- Turns air pressure into thrust in a 50 mm tube, and carries a sleeve on each side that shuts the exhaust near the end of travel.
- Bumpers in the tube are 169.4 mm apart; travel must be 150 to 151 mm. They bear on the piston between 37 and 45 mm diameter.
- Depths in each cap, from its bumper's face: a lip ring for a 28 mm sleeve at 1.5 mm, its free bore 27.2 mm; then a 29.5 mm cavity. In front, a bush blocks it at 24.8 mm. The exhaust should be shut for at least the last 20 mm.
- Rod, in front: 20 mm, tapped M12; fixed by an M12 x 35 socket screw with an 18 mm head. An O-ring in the rod, 4 mm from its end, seals against the bore that holds it, so that no air passes along the screw.
- Seal groove: 40 mm floor, 4 mm wide. Guide ring: 1.5 mm thick, 7.7 mm wide.
- Thrust 1,963 N; trapped air to 1.5 MPa.
- 20,000 a year; low mass.

Piston and both sleeves are one aluminium piece, so they share one axis and need no joints. It is die cast near its shape, which saves chips at this volume, then turned from both ends.

A 19 mm disc gives 169.4 - 19 = 150.4 mm of travel. Each sleeve is 28 mm across and 23.5 mm long, which stops 1.3 mm short of the bush and shuts the exhaust for 21 mm. The noses taper to 26.5 mm to enter the 27.2 mm lips.

The front sleeve holds the rod over 19.5 mm. The screw's head lies in a 20 mm recess in the rear sleeve, so the joint adds no length.

The disc is 49.5 mm across, and the guide ring on its 46.8 mm groove floor stands 0.15 mm proud, so plastic touches the tube and not metal. Ring-shaped grooves in both faces save mass and leave a 5 mm web. They stay inside 37 mm, clear of the bumpers' bearing area.

CAD program (FreeCAD, mm):

```python
"""Piston."""

import FreeCAD as App
import Part
from FreeCAD import Vector
import math

BORE = 50
ROD_D = 20
LEAD_IN = 0.5  # chamfer on bores and ends that are put together
EDGE = 0.3  # broken edge
PISTON_D, PISTON_L = 49.5, 19
SLEEVE_D, SLEEVE_L, SLEEVE_TIP_D, SLEEVE_TAPER_L = 28, 23.5, 26.5, 2
SOCKET_H, BOLT_HOLE_D, BOLT_SEAT_Z, BOLT_RECESS_D = 19.5, 14, 17, 20
SEAL_GROOVE_D, SEAL_GROOVE_Z, SEAL_GROOVE_W = 40, 3.5, 4
WEAR_GROOVE_D, WEAR_GROOVE_Z, WEAR_GROOVE_W = 46.8, 9, 8
RELIEF_ID, FRONT_RELIEF_D, FRONT_RELIEF_H, REAR_RELIEF_D, REAR_RELIEF_H = 30, 35.5, 7.5, 37, 6.5
RELIEF_DRAFT, RELIEF_R = 3.5, 0.9


def lean(height, angle):
    """How far a drafted wall leans over its height."""
    return height * math.tan(math.radians(angle))


def section(*corners):
    """Half section about Z through corners (diameter, z), or (diameter, z, radius) where one is rounded."""
    points = [Vector(c[0] / 2, 0, c[1]) for c in corners]
    bends = []  # the points where the outline enters, rounds and leaves each corner
    for i, (c, p) in enumerate(zip(corners, points)):
        if len(c) == 2:
            bends.append([p])
            continue
        r = c[2]
        to_last = (points[i - 1] - p).normalize()
        to_next = (points[(i + 1) % len(points)] - p).normalize()
        half = to_last.getAngle(to_next) / 2
        setback = r / math.tan(half)
        middle = p + (to_last + to_next).normalize() * (r / math.sin(half) - r)
        bends.append([p + to_last * setback, middle, p + to_next * setback])
    edges = []
    for i, bend in enumerate(bends):
        edges.append(Part.LineSegment(bends[i - 1][-1], bend[0]).toShape())
        if len(bend) == 3:
            edges.append(Part.Arc(*bend).toShape())
    return Part.Face(Part.Wire(edges))


def revolve(face):
    """Full turn of a half section about Z."""
    return face.revolve(Vector(0, 0, 0), Vector(0, 0, 1), 360)


def relief_groove(outer_d, z, depth):
    """Corners of a cast groove in the piston's face at z; depth is negative in the rear face."""
    narrow = 2 * lean(abs(depth), RELIEF_DRAFT)
    return [(RELIEF_ID, z), (RELIEF_ID + narrow, z + depth, RELIEF_R), (outer_d - narrow, z + depth, RELIEF_R), (outer_d, z)]


piston = Part.makeCylinder(PISTON_D / 2, PISTON_L)
piston = piston.makeChamfer(EDGE, [e for e in piston.Edges if isinstance(e.Curve, Part.Circle)])

# A cushion sleeve on each side, with a tapered nose
front, rear = -SLEEVE_L, PISTON_L + SLEEVE_L
sleeve = revolve(section((0, front), (SLEEVE_TIP_D, front), (SLEEVE_D, front + SLEEVE_TAPER_L),
                         (SLEEVE_D, rear - SLEEVE_TAPER_L), (SLEEVE_TIP_D, rear), (0, rear)))
piston = piston.fuse(sleeve).removeSplitter()

# Rod socket, bolt hole and recess for the bolt's head
bore = revolve(section((0, front), (ROD_D + 2 * LEAD_IN, front), (ROD_D, front + 2 * LEAD_IN), (ROD_D, front + SOCKET_H),
                       (BOLT_HOLE_D, front + SOCKET_H), (BOLT_HOLE_D, BOLT_SEAT_Z), (BOLT_RECESS_D, BOLT_SEAT_Z),
                       (BOLT_RECESS_D, rear - LEAD_IN), (BOLT_RECESS_D + 2 * LEAD_IN, rear), (0, rear)))
piston = piston.cut(bore)

for d, z, width in ((SEAL_GROOVE_D, SEAL_GROOVE_Z, SEAL_GROOVE_W), (WEAR_GROOVE_D, WEAR_GROOVE_Z, WEAR_GROOVE_W)):
    base = Vector(0, 0, z)
    ring = Part.makeCylinder(BORE / 2, width, base).cut(Part.makeCylinder(d / 2, width, base))
    piston = piston.cut(ring)

piston = piston.cut(revolve(section(*relief_groove(FRONT_RELIEF_D, 0, FRONT_RELIEF_H))))
piston = piston.cut(revolve(section(*relief_groove(REAR_RELIEF_D, PISTON_L, -REAR_RELIEF_H))))

result = piston.removeSplitter()
Part.show(result)
```
